Two bars tie the feet of a trestle table together near the floor, one at the front and one at the back. The feet's inner faces are 676 mm apart. Each has a mortise 38.2 mm wide (level) by 14.2 high and 26.5 deep, with corners drilled out by about half a millimetre. Its centre is 27 above the floor and 144 from the table's middle.

The bar's ends must land wholly on the flat of the foot, which runs from 100 to 172 mm from the middle and from 10 to 40 mm above the floor.

People will rest their feet on the front bar, and sooner or later someone will stand on it: take 750 N at mid-length. It lives in a heated room. Annual need: 300.

Standing on the bar decides its section. With the ends held, the moment at each shoulder is 750 x 676 / 8 = 63 Nm. The tenon, 14 high and 38 wide, has a section modulus of 1,241 mm³ and sees 51 MPa. Straight-grained oak breaks at around 90, so the tenon fills the mortise except for glue room.

The bar itself is 47 wide and 22 high, laid flat. Even with loose ends it would see 33 MPa at the middle. Lying flat also gives a shoe something broad to rest on.

It is sawn from planed stock, with a tenon 25 mm long routed on each end, 1.5 short of the mortise floor. The shoulders, 4.5 mm at the sides and 4 above and below, hide the drilled corners. The long edges are rounded to 2 mm.

The model, in CadQuery:

```python
"""Stretcher, lying flat along x. The origin is the bar's own middle, 27 above the floor and 144 from the table's middle."""

import cadquery as cq

WIDTH = 770
EASE = 2  # radius on the edges of the oak
POST = 47
STRETCHER_W = 47
STRETCHER_H = 22
STRETCHER_TENON = (14, 38, 25)
SPAN = WIDTH - 2 * POST
length = SPAN
wide = STRETCHER_W
thick = STRETCHER_H
tenon = STRETCHER_TENON
ease = EASE

bar = (
    cq.Workplane("XY")
    .box(length, wide, thick)
    .edges("|X")
    .fillet(ease)
    .union(cq.Workplane("XY").box(length + 2 * tenon[2], tenon[1], tenon[0]))
)

result = bar
```
